The rear end of a robot's counterbalance cylinder swings on this pin, which stands out sideways from an iron column. Measured from the column's face: a Ø40 H7 bore goes 108 mm in and opens into a hollow in the casting; a 21 mm spacer and then the inner ring of a 40 mm bore, 38 mm wide roller bearing sit outside it, so the bearing's middle is 40 mm out; and a cover lies 13 mm beyond the bearing. The cylinder pulls with 19 to 31 kN across the pin, and with 115 kN if the arm hits its forward stop. Two M10 screws come through the column from the far side, 11 mm above and below the axis, their tips 88 mm inside the face, and must hold pin, bearing and spacer together. Yearly need: 800.

Bending at the column's face sets the material. On Ø40, 31 kN × 40 mm gives 1,240,000 / 6,283 = 197 MPa, pulsing. A hard stop brings 732 MPa, 13% over the 650 MPa that quenched and tempered 42CrMo4 is sure to bear in bar thick enough for the head. So the pin is made of 34CrNiMo6, quenched and tempered, which bears 800 MPa at that size. It costs more, but the bore and the bearing can stay at 40 mm. The margin is small, 9%, so it still needs a test.

The pin is turned and its shank ground to Ø39.98, so it slips into the bore by hand yet has hardly any play. The shank is 166 mm long: 59 mm carry the spacer and bearing, and 107 mm sit in the column, 1 mm short of the hollow. The bore has no floor, so the screws can pull the pin tight without it bottoming.

Outside, a Ø48 head, 7 mm thick, bears on the bearing's inner ring and clears the cover by 6 mm. In the inner end are two M10 threads, 22 mm deep, of which the screws use 19. Drawn up, they clamp the head, inner ring and spacer against the column; being two, they also keep the pin from turning.

The model, in OpenSCAD:

```openscad
// Pivot pin.
//
// z = 0 lies under the head, 59 mm out from the column's face; Z points away from the column, Y up.
// Steel: 34CrNiMo6, quenched and tempered, for the 732 MPa of a hard stop.

$fn = 96;

BALANCER_Y = -200;
PIVOT_PIN_D = 40;

PIVOT_BOSS_Y = -160;
PIVOT_BORE_DEPTH = 108;
PIVOT_SCREWS = [-11, 11];  // along Y

PIVOT_BEARING = [PIVOT_PIN_D, 68, 38];
PIVOT_PIN_LENGTH = PIVOT_BOSS_Y + PIVOT_BORE_DEPTH - 1 - BALANCER_Y + PIVOT_BEARING[2] / 2;
PIVOT_PIN_SHANK_D = PIVOT_PIN_D - 0.02;
HEAD_D = 48;
HEAD_HIGH = 7;
EDGE = 1;  // lead-in on each shoulder

SCREW_D = 10;
SCREW_PITCH = 1.5;
SCREW_DEPTH = 22;
eps = 0.5;


// The metal that a tapped hole takes away, upwards from z = 0.
module tapped(d, depth, pitch) {
    r = d / 2;
    core = (d - pitch) / 2;  // the drill under the thread
    deep = depth + 2.5 * pitch;
    rotate_extrude()
        polygon([
            [0, -eps], [r, -eps], [r, depth],
            [core, depth], [core, deep], [0, deep + core * tan(20)]
        ]);
}


module pivot_pin_profile() {
    shank = PIVOT_PIN_SHANK_D / 2;
    head = HEAD_D / 2;
    polygon([
        [0, -PIVOT_PIN_LENGTH],
        [shank - EDGE, -PIVOT_PIN_LENGTH], [shank, -PIVOT_PIN_LENGTH + EDGE],
        [shank, 0],
        [head - EDGE, 0], [head, EDGE],
        [head, HEAD_HIGH - EDGE], [head - EDGE, HEAD_HIGH],
        [0, HEAD_HIGH]
    ]);
}


difference() {
    rotate_extrude() pivot_pin_profile();
    for (y = PIVOT_SCREWS)
        translate([0, y, -PIVOT_PIN_LENGTH])
            tapped(SCREW_D, SCREW_DEPTH, SCREW_PITCH);
}
```
